Background: a driverless cart carries its battery on a steel floor plate. A separate strap holds the battery down. This part keeps it from sliding.

- Battery: 170 across the cart, 120 along it, 130 high, 4 kg, with upright edges rounded to 6 mm. It is lowered in from above.
- It rests on a 4 mm rubber mat inside this part. The mat can be holed for screw heads.
- The floor plate has a window, 96 across and 100 along, centred under the battery. This part must close it against dirt from below.
- The strap's legs stand 89.5 mm each side of the centre.
- Worst jolt: the cart runs into something at 0.68 m/s and stops in 13 mm. That is 18 m/s², or 71 N along the cart.
- Dry indoor air, not visible in use.
- 200 a year.

A shallow tray does both jobs: its floor covers the window and its rims stop the battery. I cut it from 1.5 mm galvanised sheet, DX51D, and bend up four rims. The zinc is already on the sheet, and out of sight it needs no paint.

Inside it measures 171 x 121 mm, which leaves 0.5 mm around the battery. It is 174 mm wide outside and passes between the strap's legs.

The rims are 25 mm high. Floor and mat take 5.5 mm, so 19.5 mm hold the battery. In the worst jolt 71 N at the top of a long rim gives 1.8 N m on a section 163 x 1.5, or 29 MPa.

The corners are open, which saves welding and clears the bends, and the rims' upper corners are rounded. Four 5.5 mm holes, 120 x 80 apart, lie beside the window, where the floor plate has metal for the screws.

The model, in OpenSCAD:

```openscad
// Battery tray. Four rims, with open corners.

$fn = 96;

THIN = 1.5;
PLATE = 3;
CLEAR_5 = 5.5;  // clearance hole, ISO 273 medium
BATTERY = [170, 120, 130];
BATTERY_PLAY = 0.5;
BATTERY_RIM = 25;
BATTERY_SCREWS = [120, 80];
EPS = 0.1;

x = BATTERY[0] / 2 + BATTERY_PLAY + THIN / 2;
y = BATTERY[1] / 2 + BATTERY_PLAY + THIN / 2;

module corners(size) {
    for (j = [-1, 1], i = [-1, 1])
        translate([i * size[0] / 2, j * size[1] / 2])
            children();
}

// One face of the bent sheet, with everything above it; r is the radius of its bends.
module trough(half, r, top) {
    bend = half - 1.5 * THIN;
    hull() {
        for (i = [-1, 1])
            translate([i * bend, 2 * THIN])
                circle(r);
        translate([-bend - r, 2 * THIN])
            square([2 * (bend + r), top - 2 * THIN]);
    }
}

// The section of a sheet that is bent square, with an inside radius of one thickness.
module bent_section(half) {
    difference() {
        trough(half, 2 * THIN, BATTERY_RIM + EPS);
        trough(half, THIN, BATTERY_RIM + 2 * EPS);
    }
}

// The outline of a rim, with rounded upper corners.
module rim_outline(reach) {
    hull() {
        for (i = [-1, 1])
            translate([i * (reach - PLATE), BATTERY_RIM - PLATE])
                circle(PLATE);
        translate([-reach, -EPS])
            square([2 * reach, BATTERY_RIM - PLATE + EPS]);
    }
}

// A floor with two opposite rims, at x = -half and x = half.
module bent_sheet(half, reach) {
    intersection() {
        rotate([90, 0, 0])
            linear_extrude(2 * (reach + EPS), center = true)
                bent_section(half);
        rotate([90, 0, 90])
            linear_extrude(2 * (half + THIN), center = true)
                rim_outline(reach);
    }
}

difference() {
    union() {
        bent_sheet(x, y - 3 * THIN);
        rotate([0, 0, 90])
            bent_sheet(y, x - 3 * THIN);
    }
    corners(BATTERY_SCREWS)
        translate([0, 0, -EPS])
            cylinder(h = THIN + 2 * EPS, d = CLEAR_5);
}
```
